- Holds 12 sample cups at a set height in a boiling-water tank, over the heaters, and lifts straight out for descaling.
- Datum: centre of the tank's floor (mm). The tank is 252 (x) by 226 (y) inside.
- Cups: 44 diameter, bases at z = 25, at x = ±30 and ±90, y = −75, 0 and 75.
- Three heater rods, 10 diameter, lie along y at x = −60, 0 and 60, with their axis at z = 15.5. A clipped-on sensor rises to z = 25 on the rod at x = 60, from y = −10 to 60.
- Fittings on the rear wall reach in to y = 102.7, and a 4 mm probe at x = −100, z = 18.5 to y = 55.7.
- On the wall at x = 126, nuts 28 across corners sit at y = ±37.5 and reach in to x = 118, and the M16 threads in them to x = 115.7. At y = 37.5 a 10 mm sensor tip reaches x = 108.7.
- Load: 13 N of cups, plus 20 N if the gripper presses one down.
- 100 a year.

A low table does the job: 1.5 mm 316 sheet, laser-cut, with a leg folded down at each x end, then passivated. It is 25 mm high, so the cups stand at the right level and the rods pass 3 mm below the sheet.

It spans 251 mm in x but only 202 in y, which clears the rear fittings. Each x end has a notch 106 mm wide, back to x = 114, with 16 mm round reliefs at y = ±37.5. These let it rise past the nuts and the sensor tip. Both ends are alike, so it goes in either way round.

Each cup stands over a 30 mm hole, which lets water reach its base and leaves a 7 mm ledge. Slots 12 × 150 mm above the rods let steam rise and make room for the clipped-on sensor.

Those slots leave the weakest section, 52 mm of sheet at x = 0. Cups and gripper together give about 1,370 N mm there, or 70 MPa if both sides share it evenly. With a cup at x = ±30, y = ±75 pressed down, the 26 mm on one side takes nearly all of the gripper's part: up to about 120 MPa. In boiling water 316 yields at about 175. Slots of 170 mm would leave only 16 mm on each side and give about 190 MPa there, some 10% over yield, so the sheet could stay bent. The clipped-on sensor still has room: it ends at y = 60, and its slot at y = 75.

The part in CadQuery (millimetres):

```python
"""Cup support. Its notches pass the fittings in the end wall, so it lifts out for descaling."""

import cadquery as cq

BOTH = (-1, 1)


def grid(first, second):
    return [(a, b) for a in first for b in second]


def pair(half, middle=0):
    return (middle - half, middle + half)


def row(count, pitch, middle=0):
    return [middle + (k - (count - 1) / 2) * pitch for k in range(count)]


SHEET = 1.5
CASTOR_H = 82
CASTOR_PAD_T = 8
TUBE = 40
FRAME_Z = CASTOR_H + CASTOR_PAD_T
FLOOR_Z = FRAME_Z + TUBE
LEDGE = FLOOR_Z + SHEET
RACK_WALL = 3
CUP_Z = LEDGE + RACK_WALL  # every place holds its cup at this height
BATH_PLACES = grid(row(4, 60), row(3, 75))
TANK_X = 126
TANK_Y = 113
TANK_Z = 18
HEATERS = grid(row(3, 60), [35])
OVERFLOW = (37.5, 106)
SUPPORT_NOTCH = (114, 53)
LOW_WATER = (OVERFLOW[0], 58)

half, height = TANK_X - 0.5, CUP_Z - FRAME_Z - TANK_Z - SHEET
width = 2 * (TANK_Y - 12)

inside = (
    cq.Workplane("XY")
    .box(2 * (half - SHEET), width, height - SHEET, centered=(True, True, False))
    .edges("|Y and >Z")
    .fillet(SHEET)
)
support = (
    cq.Workplane("XY")
    .box(2 * half, width, height, centered=(True, True, False))
    .edges("|Y and >Z")
    .fillet(2 * SHEET)
    .cut(inside)
)

for s in BOTH:
    notch = (
        cq.Workplane("XY")
        .box(half - SUPPORT_NOTCH[0], 2 * SUPPORT_NOTCH[1], height, centered=(True, True, False))
        .translate((s * (SUPPORT_NOTCH[0] + half) / 2, 0, 0))
    )
    support = support.cut(notch)

support = (
    support.copyWorkplane(cq.Workplane("XY", origin=(0, 0, height)))
    .pushPoints(BATH_PLACES)
    .circle(30 / 2)
    .cutBlind(-SHEET)
    .pushPoints(grid(pair(SUPPORT_NOTCH[0]), pair(LOW_WATER[0])))
    .circle(16 / 2)
    .cutBlind(-SHEET)
    .pushPoints(grid([x for x, y in HEATERS], [0]))
    .slot2D(150, 12, 90)  # the 26 of sheet beyond each end bears a pressed cup
    .cutBlind(-SHEET)
)

result = support
```
